- Leg of the inner, forward-leaning frame of a folding luggage rack, which turns inside an outer frame.
- Datum: the pivot axis, 272 mm above the floor. Open, the leg leans 39° from plumb.
- Pivot: a plastic bush enters from outboard. Its 12.7 mm seat needs 0.2 mm of interference in the outboard side. Under its flange it is 20.5 mm long, and its far end must stand 0.5 mm proud.
- Level 30 × 15 mm flat-oval bars are welded to the inboard face, 324 mm above and 241 mm below the pivot along the leg.
- Both ends take push-in plastic plugs, made to suit; the lower has a 3 mm sole flat on the floor.
- Loads at 75 kg on the rack: 41 N m at the pivot, and an estimated 26 N m from the upper bar's end.
- Wet cases, daily cleaning. 10,000 a year.

The bush fixes the leg's thickness at 20 mm. I make it 40 mm deep in the plane of bending, in polished 304 tube. Then 41 N m gives only 30 MPa, and the pivot hole on the neutral axis costs almost nothing. The 1.2 mm wall is there for the upper bar's end moment; I estimate that it bears about 31 N m, to be tested.

The bush needs a true seat, so the hole is drilled through both walls in one pass and reamed in line to 12.5 mm.

The bottom is sawn at 39° to lie parallel to the floor. The top is cut at 28°, 340 mm from the pivot on the centre line. That leaves about 5 mm between the bar's end and the cut, enough to keep the weld clear of the plug's seat.

CAD program (CadQuery, mm):

```python
"""Inner leg."""

from math import cos, radians, tan
import cadquery as cq

LEG_W, LEG_T, LEG_R, WALL = 40, 20, 2, 1.2  # the wall bears the bars' end moments
PIVOT_Z = 272
LEAN = 39  # of the legs, from plumb
TOP_MITRE = 28
INNER_UP = 340
SOLE = 3
PIVOT_HOLE_D = 12.5
LEG_DOWN = (PIVOT_Z - SOLE) / cos(radians(LEAN))


def mitre(z, angle):
    """The (y, z) ends of a slanted cut across a leg tube."""
    rise = LEG_W * tan(radians(angle))
    return [(-LEG_W, z - rise), (LEG_W, z + rise)]


def leg_tube(low, high):
    """Leg tube along z between two cuts, each (z, angle)."""
    tube = (
        cq.Workplane("XY", origin=(0, 0, low[0] - LEG_W))
        .rect(LEG_T, LEG_W)
        .extrude(high[0] - low[0] + 2 * LEG_W)
        .edges("|Z")
        .fillet(LEG_R)
        .faces("|Z")
        .shell(-WALL)
    )
    between_cuts = (
        cq.Workplane("YZ")
        .polyline(mitre(*low) + mitre(*high)[::-1])
        .close()
        .extrude(LEG_T, both=True)
    )
    return tube.intersect(between_cuts)


INNER_CUTS = (-LEG_DOWN, -LEAN), (INNER_UP, -TOP_MITRE)

pivot_hole = cq.Workplane("YZ").circle(PIVOT_HOLE_D / 2).extrude(LEG_T, both=True)

result = leg_tube(*INNER_CUTS).cut(pivot_hole)
```
